To make a toy car's plain black wheel look like a polished road wheel, a trim cap closes its outer side and is pushed in by hand, once, without glue. The wheel offers a round recess 26.2 mm across and 4.8 mm deep, with a flat floor 1.2 mm thick; at the recess's edge the floor has three windows 3.3 mm wide, 120° apart, reaching from 10.6 to 13.1 mm radius, and behind it there is free room out to 14 mm radius for something to hook on. Nothing may stand out beyond the wheel's face, the cap carries no load but fingers, and the yearly need is 80,000.

ABS suits both demands: it takes a bright vacuum-metallised coat, and it is springy enough for snap legs. The cap is 26 mm across, with 0.1 mm of play all round. Six spokes, a stepped rim and a small dome with eight studs give the look. The barbs catch 0.2 mm behind the floor, so the cap can slide out by that much, and a rim level with the wheel's face would then stand 0.2 mm beyond it. The rim's crest, the cap's highest point, therefore lies 0.3 mm below the face with the cap pushed home, and still 0.1 mm below it with the cap slid out.

Three legs, 3 mm wide and 1 mm thick, pass the windows and hook behind the floor with 0.35 mm barbs. Each leg hangs from the rim rather than from the cap's underside, which makes it about 4.9 mm long. The strain as it snaps in is 1.5 × 1 × 0.35/4.9², about 2%, which ABS stands once.

The barbs would normally call for slides. Here the cavity half reaches down beside each leg to form the catch, and the leg's sides lean 3° so that the mould halves shut on each other without scraping.

The part in CadQuery (millimetres):

```python
"""Hub cap: stepped rim, six spokes, and a dome with eight studs.

z runs outward along the wheel's axis from the tread's inner edge; the recess's floor is at 12.2, the wheel's face at 17.
"""

import math
import cadquery as cq

WHEEL_W = 17
WHEEL_WALL = 1.2
WEB_AT = 11
CAP_D, CAP_WALL, CAP_PLAY = 26, 1, 0.1
CAP_FACE_AT, CAP_FACE_D, CAP_CENTRE_D = 15.8, 10.8, 4.6
SPOKES, SPOKE_W, STUDS, STUD_D, STUD_CIRCLE = 6, 1.8, 8, 1.2, 7.6
LEGS, LEG_W, LEG_T, BARB, BARB_L = 3, 3, 1, 0.35, 2
LEG_TAPER = 3  # degrees on each side of a leg, where the mould's halves shut on each other
SEAT_R = CAP_D / 2 + CAP_PLAY
CAP_FLOOR = WEB_AT + WHEEL_WALL
CAP_RIM_AT = WHEEL_W - 1.5
LEG_R = CAP_D / 2 + 0.05
CATCH_AT = WEB_AT - 0.2
CREST_AT = WHEEL_W - 0.3  # the rim stays below the wheel's face when the cap slides out to its catches


def turned(points):
    """A body of revolution about z, from (radius, height) corners."""
    return cq.Workplane("XZ").polyline(points).close().revolve(360, (0, 0, 0), (0, 1, 0))


def radial_block(rows):
    """A lug or rib on +x, through rows of (height, inner radius, outer radius, width)."""
    wires = [
        cq.Wire.makePolygon(
            [cq.Vector(inner, -width / 2, z), cq.Vector(outer, -width / 2, z),
             cq.Vector(outer, width / 2, z), cq.Vector(inner, width / 2, z)],
            close=True,
        )
        for z, inner, outer, width in rows
    ]
    return cq.Workplane(obj=cq.Solid.makeLoft(wires, True))


def cap_underside():
    """The hidden face of the cap, from its rim to its axis."""
    return [(CAP_D / 2, CAP_RIM_AT), (11.9, CAP_RIM_AT), (11.7, 14.4), (10.5, CAP_FLOOR), (7.6, CAP_FLOOR), (6.5, 14), (5, CAP_FACE_AT - CAP_WALL), (0, CAP_FACE_AT - CAP_WALL)]


def leg_wedge():
    """The room between the two sides of the leg on +x, which has its width where it enters the wheel's web."""
    spread = 2 * math.tan(math.radians(LEG_TAPER))
    return radial_block([(z, 1, CAP_D, LEG_W + (z - CAP_FLOOR) * spread) for z in (CATCH_AT - BARB_L, CAP_RIM_AT)])


trough = CAP_FLOOR + CAP_WALL
cap = (
    cq.Workplane("XZ")
    .polyline([(CAP_D / 2 - 0.02, WHEEL_W - 0.5), *cap_underside(), (0, CAP_FACE_AT + 0.8), (CAP_CENTRE_D / 2 - 0.4, CAP_FACE_AT + 0.8),
               (CAP_CENTRE_D / 2, CAP_FACE_AT), (CAP_FACE_D / 2, CAP_FACE_AT)])
    .threePointArc((7.1, 14.9), (8.2, trough))
    .polyline([(9.8, trough), (10.6, 15.1), (11.1, 15.3), (11.3, 16), (11.8, 16.2), (12, WHEEL_W - 0.5)], includeCurrent=True)
    .threePointArc((12.5, CREST_AT), (CAP_D / 2 - 0.02, WHEEL_W - 0.5))
    .close()
    .revolve(360, (0, 0, 0), (0, 1, 0))
)

# windows between the spokes
mid_r, end_r = 9.2, 1.7 / 2
inner_r, outer_r = mid_r - end_r, mid_r + end_r
c, s = math.cos(math.radians(14)), math.sin(math.radians(14))
end_x, end_y = mid_r * c - end_r * s, mid_r * s + end_r * c
window = (
    cq.Workplane("XY", origin=(0, 0, CAP_FLOOR))
    .moveTo(inner_r * c, -inner_r * s)
    .threePointArc((inner_r, 0), (inner_r * c, inner_r * s))
    .threePointArc((end_x, end_y), (outer_r * c, outer_r * s))
    .threePointArc((outer_r, 0), (outer_r * c, -outer_r * s))
    .threePointArc((end_x, -end_y), (inner_r * c, -inner_r * s))
    .close()
    .extrude(WHEEL_W - CAP_FLOOR)
)
for i in range(SPOKES):
    cap = cap.cut(window.rotate((0, 0, 0), (0, 0, 1), (i + 0.5) * 360 / SPOKES))

spoke = radial_block([(trough - 0.3, 7.4, 10.3, SPOKE_W + 0.2), (trough + 1.1, 6.9, 10.9, SPOKE_W), (trough + 1.6, 6.7, 10.9, SPOKE_W - 0.9)])
for i in range(SPOKES):
    cap = cap.union(spoke.rotate((0, 0, 0), (0, 0, 1), i * 360 / SPOKES))

stud = cq.Workplane(obj=cq.Solid.makeCone(STUD_D / 2, STUD_D / 2 - 0.25, 0.6, pnt=cq.Vector(STUD_CIRCLE / 2, 0, CAP_FACE_AT)))
for i in range(STUDS):
    cap = cap.union(stud.rotate((0, 0, 0), (0, 0, 1), i * 360 / STUDS))

inner, tip = CAP_D / 2 - LEG_T, CATCH_AT - BARB_L
leg = turned([(inner, CAP_RIM_AT), (inner + 0.08, tip), (LEG_R - 0.3, tip), (SEAT_R + BARB, CATCH_AT - 0.4), (SEAT_R + BARB, CATCH_AT),
              (LEG_R, CATCH_AT), (CAP_D / 2, CAP_RIM_AT)]).intersect(leg_wedge())
for i in range(LEGS):
    cap = cap.union(leg.rotate((0, 0, 0), (0, 0, 1), i * 360 / LEGS))

result = cap
```
